Each power terminal of a 63 A switch must be covered so that a 12 mm test finger reaches nothing live, while a 10 to 35 mm² cable enters from outside and a 4 mm hexagon key reaches the M8 clamp screw, which must not be able to leave. From the rail's middle and the mounting face, the screw stands 40.5 mm out with its top 42.5 mm forward, and its cage, 17.5 mm wide, rises to 42.7 mm. The cover, of which 280,000 are needed a year, goes on from the front over guide posts 33 mm high, 44.3 to 48.9 mm out; the base offers ribs 10.9 mm forward to rest on and, 37 to 42 mm out, a ledge on each side, 11.05 mm from the terminal's middle with its rear face 6.5 mm forward, while terminals repeat every 26 mm and a front plate lies 54 mm forward. Toward the rail, the switch's deck ends 30.8 mm out and rises to 39 mm, and at half of the terminals a sensing strip stands 30 to 32 mm out and rises to 38.6 mm, so the cover must be open there up to 39 mm.

Finger, cable and key set the three openings. The cable mouth is 11.8 mm high, just under the test finger, and about 14 mm wide, with a fin on each side to lead the cable in. Left open, this does not keep the finger from live metal: the finger's tip tapers and passes well over 5 mm into the mouth, while the contact ends 48 mm out, only 4.7 mm behind the mouth's outer face. So a web 0.5 mm thick closes the mouth, and the installer cuts it out to the size of the cable. The key's hole is 5 mm: the key measures 4.6 mm over its corners and passes, but the 8 mm screw does not. A collar round this hole reaches back to 43.2 mm, which leaves the screw 0.7 mm of play.

The cover is moulded in PC V0, which is tough and flame-retardant, with walls mostly 1.5 mm thick. It is a cup drawn toward the front, and the mould halves stop 0.5 mm apart in the cable mouth, where they form the web, so there are no slides.

Two legs snap behind the ledges and spring in by 0.4 mm. The gap for the guide posts also frees them, so they bend over about 26 mm, and the strain is only 1.5 x 1.5 x 0.4 / 26² = 0.13%.

The model, in FreeCAD:

```python
"""Shroud."""

import math

import FreeCAD as App
import Part
from FreeCAD import Vector

PITCH = 26
SHOULDER_Z = 48
RAIL_Z = 4
WALL = 2
THIN = 1.5
DRAFT = 0.5
GAP = 0.1
EDGE_R = 0.5
ROOT_R = 0.8
LUG_TIP = 71.5
BASE_Z = 33
RIM_Z = 39
PARTITION_Y = 47
TERMINAL_Y, TOOL_HOLE_D, TOOL_HOLE_MOUTH = 40.5, 5, 6.2
SHROUD_X, SHROUD_Y, ROOF_Y, FIN_Y, SHROUD_Z = 11, 31, 52.5, 61.5, 11
FIN_STEP, FIN_RAMP_Z, FIN_R, FIN_CHEEK_X = 1.2, (30, 35), 2, 8.3
MOUTH_X, SILL_Z, LINTEL_Z = 7.25, 13, 24.8  # the cable mouth clears the insulation of a clamped core
WEB_T = 0.5  # closes the cable mouth, until the installer cuts it out to the size of the cable
HOOK_Y = (37.2, 42)
HOOK_Z = 6.5
HOOK_TIP = 4.3
HOOK_ROOT = 18
HOOK_BARB = 0.45
CAGE_POST_Y = 44.3
CAGE_STOP_Y = (46.7, 48.9)
CLAMP_D = 8
CLAMP_STOP_Z = 43.2  # wound back, the screw pushes the cage open from here


def prism(corners, direction):
    """Straight extrusion of a polygon."""
    return Part.Face(Part.makePolygon(corners + corners[:1])).extrude(direction)


def prism_y(corners, y0, y1):
    """Straight extrusion along y of a polygon given by its x and z."""
    return prism([Vector(x, y0, z) for x, z in corners], Vector(0, y1 - y0, 0))


def tapered(x0, x1, y0, y1, root, tip, draft=DRAFT):
    """Drafted block: the rectangle's size at its root, narrower toward its tip."""
    inset = abs(tip - root) * math.tan(math.radians(draft))
    low, high = (0, inset) if tip > root else (inset, 0)
    # the wedge narrows along its y, which the rotation turns to z (and its x to y, its z to x)
    wedge = Part.makeWedge(y0 + low, min(root, tip), x0 + low, x0 + high, y0 + high,
                           y1 - low, max(root, tip), x1 - low, x1 - high, y1 - high)
    return wedge.rotated(Vector(0, 0, 0), Vector(1, 1, 1), 120)


def top_edges(shape):
    """Edges of the top face, sorted along y."""
    edges = [e for e in shape.Edges if e.CenterOfMass.z > SHOULDER_Z - 0.001]
    return sorted(edges, key=lambda e: e.CenterOfMass.y)


inner, under, (near, far), (ramp_foot, ramp_top) = SHROUD_X - THIN, SHOULDER_Z - THIN, HOOK_Y, FIN_RAMP_Z

# between the fins, which thicken behind their ramps and lead the cable to the mouth
trough = tapered(0.2 - inner, inner - 0.2, ROOF_Y, LUG_TIP, SHOULDER_Z, SILL_Z)
for s in (1, -1):
    cheek = (inner, ramp_top), (FIN_CHEEK_X, ramp_foot), (FIN_CHEEK_X - 0.2, SILL_Z), (inner, SILL_Z)
    trough = trough.cut(prism_y([(s * x, z) for x, z in cheek], ROOF_Y, LUG_TIP))

shroud = tapered(-SHROUD_X, SHROUD_X, SHROUD_Y - 0.25, FIN_Y + 0.25, HOOK_TIP, SHOULDER_Z)
fin_back = [(FIN_Y + GAP, ramp_foot), (FIN_Y - FIN_STEP, ramp_top), (FIN_Y - FIN_STEP - 0.15, SHOULDER_Z), (LUG_TIP, SHOULDER_Z)]
shroud = shroud.cut(prism([Vector(-PITCH, y, z) for y, z in fin_back], Vector(2 * PITCH, 0, 0))).removeSplitter()
shroud = shroud.makeFillet(FIN_R, top_edges(shroud)[-1:])
shroud = shroud.makeFillet(EDGE_R, top_edges(shroud)[:-1])

cavity = tapered(-inner, inner, SHROUD_Y + 1.3, ROOF_Y - 1.1, RAIL_Z, under)
cavity = cavity.makeFillet(EDGE_R, [e for e in cavity.Edges if abs(e.CenterOfMass.z - (RAIL_Z + under) / 2) < 0.01])
for pocket in (
    tapered(-PITCH, PITCH, 0, near, RAIL_Z, BASE_Z),
    tapered(-PITCH, PITCH, far, LUG_TIP, RAIL_Z, SHROUD_Z),
    tapered(-PITCH, PITCH, far, PARTITION_Y, RAIL_Z, HOOK_ROOT),  # frees the snap legs
    tapered(-PITCH, PITCH, CAGE_POST_Y - 2 * GAP, CAGE_STOP_Y[1] + 2 * GAP, RAIL_Z, BASE_Z + 2 * GAP),  # for the base's posts
    cavity,
    tapered(0.25 - inner, inner - 0.25, SHROUD_Y - 1, SHROUD_Y + 3, BASE_Z - 1, RIM_Z),
    trough,
):
    shroud = shroud.cut(pocket).removeSplitter()

roof_edge = Vector(0, ROOF_Y, SHOULDER_Z)
shroud = shroud.makeFillet(ROOT_R, [e for e in shroud.Edges if (e.CenterOfMass - roof_edge).Length < 0.01])

# the mouth ends at its web, whose back follows the draft of the trough
web_back = ROOF_Y + (SHOULDER_Z - RAIL_Z) * math.tan(math.radians(DRAFT)) - WEB_T
cable_mouth = tapered(-MOUTH_X, MOUTH_X, ROOF_Y - WALL, web_back, RAIL_Z, LINTEL_Z)
shroud = shroud.cut(cable_mouth)

for s in (1, -1):
    root, barb, catch = s * (SHROUD_X - 0.3), s * (SHROUD_X + HOOK_BARB), HOOK_Z - GAP / 2
    hook = [(root, HOOK_TIP), (barb, catch - HOOK_BARB), (barb, catch), (root, catch)]
    shroud = shroud.fuse(prism_y(hook, near + 0.2, far - 0.2)).removeSplitter()  # barb

stop = Vector(0, TERMINAL_Y, CLAMP_STOP_Z)
depth = under - CLAMP_STOP_Z
inset = depth * math.tan(math.radians(2 * DRAFT))
boss_r, bore_r = (CLAMP_D + 3 * GAP) / 2, (TOOL_HOLE_D + 3 * GAP) / 2
shroud = shroud.fuse(Part.makeCone(boss_r - inset, boss_r, depth, stop)).removeSplitter()  # keeps the screw
shroud = shroud.cut(Part.makeCone(bore_r, bore_r - inset, depth, stop))
shroud = shroud.cut(Part.makeCylinder(TOOL_HOLE_D / 2, SHOULDER_Z - CLAMP_STOP_Z, stop))
sink_depth = TOOL_HOLE_MOUTH / 2 / math.tan(math.radians(60 / 2))
shroud = shroud.cut(Part.makeCone(TOOL_HOLE_MOUTH / 2, 0, sink_depth, Vector(0, TERMINAL_Y, SHOULDER_Z), Vector(0, 0, -1)))

result = shroud.removeSplitter()
Part.show(result)
```
